The wheel drive of a robot vacuum needs its middle gear, which takes the motion from one shaft and passes it on, slower, to the wheel. Heights count from the gear case's base.

- It turns on a fixed 2 mm steel pin, between a 4.6 mm boss that ends at height 4.2 and a cover at 12.8.
- Driver: acetal, 12 teeth, module 0.7, profile shift +0.4, 19.95 mm away, at heights 4.0 to 7.3. The driver's own large wheel lies below 4.0. Reduction here is 3.75.
- Driven gear: acetal, 40 teeth, module 0.8, shift -0.4, 20.8 mm away, at heights 7.4 to 12.4. Below it runs its 8.8 mm neck.
- The driven gear needs 0.18 N m running at 79 rpm, and 0.85 N m at stall.
- Greased, closed case.
- Two per robot, 600,000 a year.

Wheel and pinion are moulded in one piece, so no joint has to carry the torque between them. Both mates are acetal. I choose nylon 6, because unlike plastics wear less on each other.

The wheel has 45 teeth and is 2.8 mm wide, from height 4.3 to 7.1, which leaves 0.3 mm to the gears below and above. Its tip radius of 16.1 mm also clears the neck by 0.3 mm.

The pinion has 12 teeth. Without profile shift they would be undercut, so it gets +0.4. It runs up to 12.7 and covers the driven gear's full 5 mm. At stall a tooth carries 0.85 / 0.016 = 53 N. With a form factor of 0.35 that makes 53 / (5 x 0.8 x 0.35) = 38 MPa at its root, which moist nylon stands for short stalls only. That counts on rounded roots: in sharp corners the stress would peak well above 38 MPa, and repeated stalls could crack them. So the tooth roots of both wheel and pinion have a radius of 0.2 mm; there is room for it, as the mates' tips stay over 0.24 mm clear of the roots.

The bore is 2.12 mm, and the gear has 0.1 mm of play at each end.

The model, in CadQuery:

```python
"""Second cluster gear."""

from math import acos, cos, degrees, pi, radians, sin, tan
import cadquery as cq

WHEEL_STAGES = [(0.5, 12, 56), (0.7, 12, 45), (0.8, 12, 40)]  # module, pinion, wheel
SHIFT = 0.4
ROOT_FILLET = 0.2  # keeps the stress at the teeth's roots from peaking
ARM_DEPTH = 12.8
END_PLAY = 0.1
LAYERS = [(2.2, 4), (4.3, 7.1), (7.4, 12.4)]


def polar(r, angle):
    return r * cos(radians(angle)), r * sin(radians(angle))


def slab(wire, z0, z1):
    return cq.Workplane("XY").newObject([wire]).toPending().extrude(z1 - z0).translate((0, 0, z0))


def teeth(module, count, shift):
    """Involute spur teeth of 20 degrees with backlash and rounded roots; one tooth lies on +x."""
    alpha, pitch_r = radians(20), module * count / 2
    base_r, tip_r, root_r = pitch_r * cos(alpha), pitch_r + module * (0.9 + shift), pitch_r - module * (1.25 - shift)
    flank_r = (2 * base_r + tip_r) / 3

    def half(r):
        roll = acos(base_r / r)
        return degrees((pi / 2 + 2 * shift * tan(alpha) - 0.09) / count + tan(alpha) - alpha - tan(roll) + roll)

    outline = cq.Workplane("XY").moveTo(*polar(root_r, -half(base_r)))
    for k in range(count):
        mid = 360 * k / count
        if k > 0:
            outline = outline.lineTo(*polar(root_r, mid - half(base_r)))
        outline = (
            outline.lineTo(*polar(base_r, mid - half(base_r)))
            .threePointArc(polar(flank_r, mid - half(flank_r)), polar(tip_r, mid - half(tip_r)))
            .lineTo(*polar(tip_r, mid + half(tip_r)))
            .threePointArc(polar(flank_r, mid + half(flank_r)), polar(base_r, mid + half(base_r)))
            .lineTo(*polar(root_r, mid + half(base_r)))
        )
    wire = outline.close().val()
    return wire.fillet2D(ROOT_FILLET, [v for v in wire.Vertices() if v.Center().Length < root_r + 0.01])


wheel_stage = WHEEL_STAGES[1]
wheel_z = LAYERS[1]
pinion_stage = WHEEL_STAGES[2]
pinion_z = (LAYERS[1][1], ARM_DEPTH - END_PLAY)

result = (
    slab(teeth(wheel_stage[0], wheel_stage[2], -SHIFT), *wheel_z)
    .union(slab(teeth(pinion_stage[0], pinion_stage[1], SHIFT), *pinion_z))
    .faces(">Z")
    .workplane(origin=(0, 0, 0))
    .hole(2.12)
)
```
